- A ring on the outside of a toy robot's shoulder that glows when the lamp behind it is lit and looks dark otherwise.
- Datum: the shoulder's axis at the drum's flat outer face, z outward.
- Drum face: 42 mm across.
- Lamp: 3 mm LED on the axis, its tip at z = 1.
- Two 2.2 mm screws enter the drum at a radius of 17 mm, opposite each other. Their heads are 4.2 mm across and 1.8 mm high.
- A white cap, 28 mm across, covers the middle. Its locating ring is 15.9 mm across and 1 mm deep, with four gaps, each 8 mm wide, that let the light out sideways.
- Knocks and drops from 0.9 m; no steady load.
- Needed: 200,000 a year.

Light has to travel from the middle to the rim, so the ring is itself the light guide: smoked, translucent polycarbonate, injection moulded. The LED's tip stands inside the 16 mm bore, level with the 1.1 mm floor, and shines through the gaps in the cap's locating ring into the floor's edge.

The outside diameter is 41 mm, 0.5 mm inside the drum's edge all round. A dish 28.2 mm across takes the cap, and the bore locates it. The rim is 2.4 mm high with a rounded outer edge.

Each screw has a 4.5 mm recess down to the floor. The heads still stand about 0.7 mm proud. Sinking them fully would need a thicker ring or leave only 0.4 mm under the heads, so I let them show and ask for black screws. All features open to one side or straight through, and the mould needs no slides.

CAD program (OpenSCAD, mm):

```openscad
// Shoulder ring.

$fn = 192;

SMALL_CLEARANCE = 2.5;
RING_D = 41;
RING_HIGH = 2.4;
CAP_D = 28;
RING_SCREW_R = 17;

RING_FLOOR = 1.1;

r = RING_D / 2;
dish = CAP_D / 2 + 0.1;

function unit(v) = v / norm(v);

// Points of an arc of the given radius that rounds corner b between a and c, counterclockwise.
function rounded(a, b, c, radius, steps = 24) =
    let (
        u = unit(a - b),
        v = unit(c - b),
        half = acos(u * v) / 2,
        centre = b + unit(u + v) * radius / sin(half),
        from = b + u * radius / tan(half) - centre,
        to = b + v * radius / tan(half) - centre,
        start = atan2(from[1], from[0]),
        end = atan2(to[1], to[0])
    )
    [for (k = [0 : steps])
        let (angle = start + (end - start) * k / steps)
        centre + radius * [cos(angle), sin(angle)]];

// A straight pin or hole, d across, from z0 up to z1.
module pin(d, z0, z1) {
    translate([0, 0, z0])
        cylinder(d = d, h = z1 - z0);
}

module ring() {
    difference() {
        rotate_extrude()
            polygon(concat(
                [[8, 0], [r, 0]],
                rounded([r, 0], [r - 0.2, RING_HIGH - 0.3], [dish, RING_HIGH], 1),
                [[dish, RING_HIGH], [dish, RING_FLOOR], [8, RING_FLOOR]]
            ));

        for (angle = [0, 180])
            rotate([0, 0, angle])
                translate([RING_SCREW_R, 0, 0]) {
                    pin(4.5, RING_FLOOR, 5);
                    pin(SMALL_CLEARANCE, -1, 5);
                }
    }
}

ring();
```
